This plate joins a welded aluminium gripper frame to a robot's tool flange. Forty are needed a year.

Datum: centre of the flange face, z up, x along the frame's beams.

- Flange to ISO 9409-1: 160 mm outside, 80 mm recess, 125 mm circle with eleven M10 threads and one 10 mm pin (on +x) that stands 15 mm down.
- Eight screw heads, 16 mm across, hang round the flange on a 178 mm circle, down to z 3.
- Beams: inner faces at y ±180, from z 14 to -166.
- Two cross tubes, 60 mm wide, lie below at x ±125, tops at z -20.
- A sensor lead comes down a 60 mm passage on the axis, and is clipped by an M8 foot at the -x side, y 40. A rubber grommet, pressed in from below, lines the passage's lower edge.
- Load: 180 kg, and up to 2,400 N m of twist.

The plate is part of a weldment, and welding would pull a finished seat out of true. So it is plasma-cut from 6061-T6, welded in, and only then milled and drilled.

It measures 330 x 360 mm. The 360 mm fills the gap between the beams, and 330 mm leaves a 10 mm ledge outside each tube for the weld.

The blank is 25 mm thick. A round seat, 204 mm across and 5 mm deep, leaves a 79.94 mm spigot for the flange's recess. The seat is wider than the flange because the neighbouring screw heads reach 194 mm across and would otherwise foul the rim. Under the flange 20 mm remain, enough for a blind pin hole 15.5 mm deep.

Eleven M10 screws at 40 kN hold 11 x 40 x 0.15 x 0.0625 = 4.1 kN m by friction, above the 2.4 kN m twist. They are of class 12.9, with washers 20 mm across: these press on the aluminium with 40,000 / 219 = 183 MPa, where bare heads would sink in at 40,000 / 106 = 377 MPa. The passage's upper edge is chamfered; the lower one, where the lead leaves, stays sharp under the grommet, so the lead goes in only after the grommet.

The model, in build123d:

```python
"""Adapter plate. Its spigot enters the tool flange's recess (ISO 9409-1). Here z = 0 is the plate's underside; the flange face, the brief's datum, lies at z = 20."""

import math
from types import SimpleNamespace as Sizes
from build123d import *

PLAY = 0.06  # off the diameter of a spigot or journal
LEAD_IN = 1
EDGE_BREAK, CUT_CORNER = 0.4, 2  # on the cut edges and corners that a hand meets; small pieces are tumbled instead
PITCH = {3: 0.5, 4: 0.7, 5: 0.8, 6: 1, 8: 1.25, 10: 1.5, 12: 1.75, 14: 2, 16: 2, 20: 2.5, 24: 3}  # ISO 261
CLEAR = {3: 3.4, 4: 4.5, 5: 5.5, 6: 6.6, 8: 9, 10: 11, 12: 13.5, 14: 15.5, 16: 17.5, 24: 26}  # ISO 273
DOWEL = {10: 30, 16: 40}
WRIST = Sizes(name="Wrist", flange=110, corner=68, plate=10, length=215, spigot=95, recess=7, circle=115, screw=8, spline=19, shaft=30,
              bearing=(30, 55, 13), needles=(32, 42, 20), circlip=(28.6, 35.6, 1.5), groove=1.6, collar=4, seal=(35, 47, 7), cord=2, module=1.5,
              stator=88, rotor=60, stack=(22, 124), brake=(130, 156), resolver=(180, 200))
R6 = Sizes(name="A6", motor=WRIST, seat=-30, carrier=(123, 195), gear=(104, 118), face=165, flange=18, rim=128, body=106, hub=98, teeth=106, pins=16,
           case_bolts=(118, 10, 10), hub_bolts=(89, 8, 10), tube=(60, 65), tube_top=86, tube_seal=(65, 85, 10), skirt=18, steady=88, dowels=None)
TOOL_CIRCLE = 125
TOOL_RECESS = 80
ADAPTER, ADAPTER_THICK, ADAPTER_SPIGOT, ADAPTER_SEAT = 330, 20, 5, 204  # seat and spigot are milled after welding
BEAM = (80, 180, 4)
BEAM_Y = 220
ADD = Mode.ADD
CUT = Mode.SUBTRACT
X, Y, Z = Vector(1, 0, 0), Vector(0, 1, 0), Vector(0, 0, 1)


def facing(normal, x=0, y=0, z=0, across=None):
    """A work plane that looks along normal."""
    return Plane((x, y, z), across or (Y if abs(normal.X) > 0.99 else X), normal)


def polar(radius, angle):
    return radius * math.cos(math.radians(angle)), radius * math.sin(math.radians(angle))


def circle_of(radius, count, start=0):
    return [polar(radius, start + 360 * k / count) for k in range(count)]


def outline(corners):
    """A sketch through corners (x, y) or (x, y, radius)."""
    with BuildSketch() as sketch:
        Polygon(*[c[:2] for c in corners], align=None)
        for x, y, radius in (c for c in corners if len(c) > 2):
            fillet(sketch.vertices().sort_by_distance((x, y, 0))[0], radius)
    return sketch.sketch


def oblong(xs, ys, radius=0):
    return outline([(x, y, radius) if radius else (x, y) for x, y in ((xs[0], ys[0]), (xs[1], ys[0]), (xs[1], ys[1]), (xs[0], ys[1]))])


def centred(size):
    return -size / 2, size / 2


def prism(sketch, span, plane=Plane.XY, mode=ADD, taper=0, edge=0):
    """Extrudes a sketch between two heights over a plane; edge rounds both rims."""
    solid = extrude(plane.offset(span[0]) * sketch, span[1] - span[0], dir=plane.z_dir, taper=taper, mode=Mode.PRIVATE).solid()
    if edge:
        rims = solid.edges().group_by(Axis(plane.origin, plane.z_dir))
        solid = solid.fillet(edge, rims[0] + rims[-1])
    add(solid, mode=mode)


def spun(profile, plane=Plane.XY, mode=ADD):
    """Revolves corners (radius, height) about the plane's normal."""
    revolve(plane.location * (Plane.XZ * outline(profile)), Axis(plane.origin, plane.z_dir), mode=mode)


def drilled(plane, points, d, depth, blind=False, seat=None, sink=0, ream=False, above=0):
    """Plain holes; seat: diameter and depth of a counterbore; sink: diameter of a countersink; above: metal over the plane."""
    return Sizes(kind="hole", plane=plane, points=points, d=d, depth=depth, blind=blind, seat=seat, sink=sink, ream=ream, above=above, tap=0)


def tapped(plane, points, size, depth, blind=True, pitch=None, above=0, sink=0):
    pitch = pitch or PITCH[size]
    holes = drilled(plane, points, round(size - pitch + 0.01, 1), depth + 2.5 * pitch * blind, blind, sink=sink, above=above)
    holes.tap, holes.pitch, holes.thread = size, pitch, depth
    return holes


def cutter(f):
    """The room that one feature takes out."""
    with BuildPart(mode=Mode.PRIVATE) as room:
        if f.kind == "pocket":
            prism(oblong(centred(f.width), centred(f.height), f.corner), (f.floor, f.top))
        elif f.kind == "bore":
            mouth = [(f.d / 2, f.top - LEAD_IN), (f.d / 2 + LEAD_IN, f.top)] if f.fit else [(f.d / 2, f.top)]
            spun([(0, f.floor), (f.d / 2, f.floor), *mouth, (0, f.top)])
        else:
            r = (f.tap or f.d) / 2
            mouth = [(r, f.above)]
            if f.seat:
                mouth = [(f.seat[0] / 2, f.above), (f.seat[0] / 2, -f.seat[1]), (r, -f.seat[1])]
            if f.sink:
                mouth = [(f.sink / 2, 0), (r, r - f.sink / 2)]
            step = [(r, -f.thread), (f.d / 2, -f.thread)] if f.tap and f.blind else []
            end = [(f.d / 2, -f.depth), (0, -f.depth - 0.3 * f.d)] if f.blind else [(r, -f.depth), (0, -f.depth)]
            spun([(0, f.above), *mouth, *step, *end])
    return room.part


def spots(f, height=0):
    """Where a feature's holes lie."""
    return [f.plane.location * Pos(x, y, height) for x, y in f.points]


def machine(features):
    rooms = [(cutter(f).solid(), spots(f)) for f in features.values()]
    add([room.moved(at) for room, places in rooms for at in places], mode=CUT)


TOOL_PIN, *TOOL_BOLTS = circle_of(TOOL_CIRCLE / 2, 12)


def through(thickness, points, d, **more):
    return drilled(facing(Z, z=thickness), points, d, thickness, **more)


TIE_LENGTH = 2 * BEAM_Y - BEAM[0]
ADAPTER_FACE = facing(Z, z=ADAPTER_THICK)
ADAPTER_CUTS = {"screws": through(ADAPTER_THICK, TOOL_BOLTS, CLEAR[10]), "pin": drilled(ADAPTER_FACE, [TOOL_PIN], 10, DOWEL[10] / 2 + 0.5, blind=True, ream=True, sink=11),
                "passage": through(ADAPTER_THICK + ADAPTER_SPIGOT, [(0, 0)], R6.tube[0], sink=R6.tube[0] + 2 * LEAD_IN),
                "clip": tapped(facing(-X, -ADAPTER / 2, 40, (ADAPTER_THICK + ADAPTER_SPIGOT) / 2), [(0, 0)], 8, 14)}


def adapter_outline():
    return oblong(centred(ADAPTER), centred(TIE_LENGTH), CUT_CORNER)


top, spigot = ADAPTER_THICK + ADAPTER_SPIGOT, (TOOL_RECESS - PLAY) / 2
with BuildPart() as part:
    prism(adapter_outline(), (0, top))
    chamfer(part.faces().filter_by(Plane.XY).edges(), EDGE_BREAK)
    spun([(spigot - LEAD_IN, top), (spigot, top - LEAD_IN), (spigot, ADAPTER_THICK), (ADAPTER_SEAT / 2, ADAPTER_THICK), (ADAPTER_SEAT / 2, top)], mode=CUT)
    machine(ADAPTER_CUTS)

result = part.part
```
